A 2.5 kg servo motor drives a toothed belt inside a robot's elbow. This part holds the motor on the elbow's box and lets the fitter tension the belt.

Origin: the motor's axis at the nominal belt length; x is the direction in which the belt is tensioned.

- Motor: 80 mm square flange, 70 mm pilot 3 mm high, four 5.5 mm holes on a 90 mm circle at 45°.
- Box: flat face with a 66 mm opening and four M5 threads at x ±24, y ±44.8.
- On one side the elbow's barrel starts at x 49.

The motor needs to shift 2.5 mm each way. The belt's two runs together pull with up to 320 N at peak. The fitter must be able to loosen and tighten the joint to the box with the motor in place. It sits outside, in coolant splash. 400 a year.

The load is small; what matters is a flat slide that can be clamped with the motor on it. That makes a laser-cut plate of S235, tapped in a jig and painted.

- Thickness is 6.35 mm. It gives the motor's M5 screws 1.2 diameters of thread without nuts, for which the box's face leaves no room, and it swallows the 3 mm pilot.
- The centre hole is 70.3 mm, so the pilot locates the motor.
- Four slots, 5.8 mm wide with 5 mm of travel, lie over the box's threads and give the ±2.5 mm.
- At y 44.8 an M5 head, 8.5 mm across, starts at 40.5 mm. That is just outside the motor's 40 mm, so a key reaches all four.
- The outline is 88 × 102 mm. Pushed fully toward the barrel it ends at 46.5 mm, clear of the 49.
- Only the plate and the motor close the box's opening. If the plate lay dry on the box and the motor dry on the plate, splash would creep through both joints to the belt. So each joint is fitted with a 2 mm bead of non-setting liquid gasket close round the centre hole, inside the screws. The one on the box stays soft, so the plate slides on it as the belt is tensioned; the fitter renews it only when the plate has been off.

The model, in CadQuery:

```python
"""J4 motor plate."""

import cadquery as cq

MOTOR_PILOT, MOTOR_CIRCLE, MOTOR_SCREW = 70, 90, 5
BELT_BOX_HALF = 51
J4_PLATE, J4_PLATE_SHEET, J4_PLATE_BOLTS = (88, 2 * BELT_BOX_HALF), 6.35, (48, 89.6)  # slides to tension the belt
SLOT_TRAVEL = 5
SLOT_WIDTH = MOTOR_SCREW + 0.8

result = (
    cq.Workplane("XY")
    .box(*J4_PLATE, J4_PLATE_SHEET, centered=(True, True, False))
    .edges("|Z")
    .fillet(6)
    .faces(">Z")
    .workplane(origin=(0, 0, J4_PLATE_SHEET))
    .hole(MOTOR_PILOT + 0.3)  # fitted with a bead of non-setting liquid gasket round it on both faces
    .rarray(*J4_PLATE_BOLTS, 2, 2)
    .slot2D(SLOT_TRAVEL + SLOT_WIDTH, SLOT_WIDTH)
    .cutThruAll()
    .polarArray(MOTOR_CIRCLE / 2, 45, 360, 4)
    .hole(MOTOR_SCREW)
)
```
